Rotor shaft of a vacuum actuator, 20 a year. Stations run rearward from the front bearings' front face.

| Part on the shaft | Bore | Stations |
|---|---|---|
| Wave generator, keyed | 8 | -7 to -2.5 |
| Spacer | 8.1 | -2.5 to 0 |
| Bearing pair | 8 | 0 to 8 |
| Magnet yoke, keyed and bonded | 10 | 10 to 22.5 |
| Rear bearing | 8 | 25.5 to 30.5 |
| Two spacers | 8.1 | 30.5 to 35.5 |
| Brake hub, keyed | 8 | 35.5 to 46.5 |
| Resolver rotor, keyed | 8 | 46.5 to 52.5 |
| M6 × 0.5 nut | – | 52.5 to 55.5 |

- Keys are 2 × 2 × 4.
- An M3 screw and washer clamp the front stack.
- The nut takes 2.5 N m, and nothing else on the rotor may react it.
- A fixed cover starts at 57.
- 0.35 N m, 1500 rpm; 70 g on 0.19 kg.
- -40 to 80 °C; 440C bearings.

Two clamped stacks set the form. The front one bears on a shoulder at station 8, the rear one on a shoulder at 25.5. Between them a 10 mm seat carries the yoke against a 13 mm collar.

Stainless 420 grows with heat much as the bearing rings do. The shaft is turned from both ends, its keyways milled, then hardened and tempered tough, with all seats ground. Reliefs 0.2 mm deep let the wheel run out at the shoulders. Behind the rear journal the diameter drops 0.02 mm, so that bearing slides over the keyed seats.

The front end stops 0.3 mm short of the generator's face, so the washer clamps the generator.

A 3 mm hexagon socket in the rear end holds the shaft while the nut is tightened. The nut pulls about 2.5 / (0.2 × 0.006) = 2.1 kN. Where the thread relief meets the socket's pilot hole, 13.7 mm² remain: about 150 MPa.

The model, in CadQuery:

```python
"""Motor shaft. z runs rearward from its front end, which lies at station -6.7; names in _AT count from the actuator's mounting face, at station -36."""

from math import cos, hypot, radians, sin
import cadquery as cq

EDGE = 0.3  # broken edge and lead-in
FIT = 0.02  # taken off the diameter of the yoke's seat and of the seats behind the rear journal
CLAMP_GAP = 0.3  # from the front washer to the shaft's end, so that the washer bears on the wave generator alone
PITCH = {2: 0.4, 2.5: 0.45, 3: 0.5, 5: 0.8}
THREAD_RELIEF = 1.3
RELIEF_W, RELIEF_DEEP = 0.8, 0.2  # run-out of the grinding wheel
KEY_W = 2
KEY_L = 4
KEY_SEAT = 1.2
BARREL_AT = 14
BARREL_L = 29
HOUSING_L = 18
HOUSING_AT = BARREL_AT + BARREL_L
REAR_AT = HOUSING_AT + HOUSING_L
OUTPUT_AT = -3
OUT_BEARING = (17, 30, 7, 20.9, 26.1)  # 71903: bore, outside, width, inner ring, outer ring's bore
NUT_L = 6
OUT_FLANGE_L = 5.5
OUT_BEARING_AT = OUTPUT_AT + NUT_L
OUT_CLAMP_AT = OUT_BEARING_AT + 2 * OUT_BEARING[2]
RING_T = 4.5
GEAR_L = 11
CUP_AT = OUT_CLAMP_AT + OUT_FLANGE_L
RING_AT = CUP_AT + GEAR_L - RING_T
FRONT_BEARING, BEARING = (8, 16, 4, 10.6, 13.4), (8, 16, 5, 10.6, 11)  # 718/8 and 688
SPACER_T = 2.5
STATOR_AT = 41.5
YOKE_SEAT_D = 10
MAGNET_L = 17
SHAFT_COLLAR_D, SHAFT_COLLAR_L, SHAFT_THREAD, SHAFT_THREAD_L = 13, 2, 6, 4.8
HEX_FLATS, HEX_DEEP, HEX_PILOT, HEX_MOUTH = 3.05, 3, (3.1, 3.6), 3.7  # a 3 mm ISO 2936 key holds the shaft against its nut
FRONT_BEARING_AT = RING_AT + RING_T + SPACER_T
SHOULDER_AT = FRONT_BEARING_AT + 2 * FRONT_BEARING[2]
SHAFT_AT = RING_AT + CLAMP_GAP
REAR_SPIGOT_L = 3
PLATE_T = 2
REAR_BEARING_AT = 61.5
PLATE_FLANGE_AT = REAR_AT + REAR_SPIGOT_L
BRAKE_L = 7.5
BRAKE_GAP = 0.2
ARMATURE_T = 2
DISC_T = 1
LINING_T = 0.5
HUB_L = 11
BRAKE_AT = PLATE_FLANGE_AT + PLATE_T
ARMATURE_AT = BRAKE_AT + BRAKE_L + BRAKE_GAP
DISC_AT = ARMATURE_AT + ARMATURE_T + LINING_T
THRUST_AT = REAR_BEARING_AT + BEARING[2]
HUB_AT = THRUST_AT + 2 * SPACER_T
BRAKE_KEY_AT = DISC_AT + (DISC_T - KEY_L) / 2
RESOLVER_ROTOR_L = 6
RESOLVER_AT = HUB_AT + HUB_L
SHAFT_NUT_AT = RESOLVER_AT + RESOLVER_ROTOR_L
RESOLVER_KEY_AT = RESOLVER_AT - 0.5
SHOULDER_Z, COLLAR_Z = SHOULDER_AT - SHAFT_AT, STATOR_AT + MAGNET_L - SHAFT_AT
REAR_SHOULDER_Z, SHAFT_THREAD_Z = REAR_BEARING_AT - SHAFT_AT, SHAFT_NUT_AT - THREAD_RELIEF - SHAFT_AT
REAR_JOURNAL_Z = REAR_SHOULDER_Z + BEARING[2]  # beyond it the shaft is eased, and the bearing slides over the keyed seats
SHAFT_L = SHAFT_THREAD_Z + SHAFT_THREAD_L
SHAFT_OUTSIDE = [
    (BEARING[0], 0, EDGE), (BEARING[0], SHOULDER_Z), (YOKE_SEAT_D - FIT, SHOULDER_Z, EDGE), (YOKE_SEAT_D - FIT, COLLAR_Z),
    (SHAFT_COLLAR_D, COLLAR_Z), (SHAFT_COLLAR_D, COLLAR_Z + SHAFT_COLLAR_L, EDGE),
    (YOKE_SEAT_D, COLLAR_Z + SHAFT_COLLAR_L), (YOKE_SEAT_D, REAR_SHOULDER_Z), (BEARING[0], REAR_SHOULDER_Z),
    (BEARING[0], REAR_JOURNAL_Z), (BEARING[0] - FIT, REAR_JOURNAL_Z + EDGE),
    (BEARING[0] - FIT, SHAFT_THREAD_Z, EDGE), (SHAFT_THREAD, SHAFT_THREAD_Z), (SHAFT_THREAD, SHAFT_L, 0.4)]
SHAFT_GROOVES = [
    (BEARING[0] - 2 * RELIEF_DEEP, SHOULDER_Z - RELIEF_W, RELIEF_W), (YOKE_SEAT_D - 2 * RELIEF_DEEP, COLLAR_Z - RELIEF_W, RELIEF_W),
    (BEARING[0] - 2 * RELIEF_DEEP, REAR_SHOULDER_Z, RELIEF_W), (SHAFT_THREAD - 0.8, SHAFT_THREAD_Z, THREAD_RELIEF)]
YOKE_KEY_AT = STATOR_AT + MAGNET_L / 2
KEYWAYS = [  # diameter, from, to
    (YOKE_SEAT_D, YOKE_KEY_AT - SHAFT_AT, YOKE_KEY_AT - SHAFT_AT + KEY_L), (BEARING[0], -KEY_W, KEY_L + 0.1),
    *[(BEARING[0], x - SHAFT_AT, x - SHAFT_AT + KEY_L) for x in (BRAKE_KEY_AT, RESOLVER_KEY_AT)]]
END_TAP = 5.5


def polar(radius, angle):
    return radius * cos(radians(angle)), radius * sin(radians(angle))


def broken(corners):
    """The (diameter, z) points of a closed profile, with its chamfers put in."""
    points = []
    for before, here, after in zip(corners[-1:] + corners[:-1], corners, corners[1:] + corners[:1]):
        if len(here) == 2:
            points.append(here)
            continue
        for other in (before, after):
            share = here[2] / hypot((other[0] - here[0]) / 2, other[1] - here[1])
            points.append((here[0] + (other[0] - here[0]) * share, here[1] + (other[1] - here[1]) * share))
    return points


def annulus(outside, inside, z, width):
    return cq.Workplane("XY", origin=(0, 0, z)).circle(outside / 2).circle(inside / 2).extrude(width)


def tapped(body, face, d, depth):
    """A blind thread, drilled 1.5 pitches deeper."""
    return (
        body.faces(face).workplane().hole(d, depth)
        .faces(face).workplane().hole(d - PITCH[d], depth + 1.5 * PITCH[d])
    )


def key_seat(d, start, end):
    plane = cq.Plane(origin=(d / 2, 0, (start + end) / 2), xDir=(0, 0, 1), normal=(1, 0, 0))
    return cq.Workplane(plane).slot2D(end - start, KEY_W).extrude(-KEY_SEAT)


profile = broken(SHAFT_OUTSIDE + [(0, SHAFT_L), (0, 0)])
part = (
    cq.Workplane("XZ")
    .polyline([(d / 2, z) for d, z in profile])
    .close()
    .revolve(360, (0, 0, 0), (0, 1, 0))
)
for d, z, width in SHAFT_GROOVES:
    part = part.cut(annulus(SHAFT_COLLAR_D + 1, d, z, width))

part = tapped(part, "<Z", 3, END_TAP)
part = part.faces(">Z").workplane().cskHole(HEX_PILOT[0], HEX_MOUTH, 90, depth=HEX_PILOT[1])
hexagon = (
    cq.Workplane("XY", origin=(0, 0, SHAFT_L))
    .polyline([polar(HEX_FLATS / 2 / cos(radians(30)), angle) for angle in range(0, 360, 60)])
    .close()
    .extrude(-HEX_DEEP)
)
part = part.cut(hexagon)
for seat in KEYWAYS:
    part = part.cut(key_seat(*seat))

result = part
```
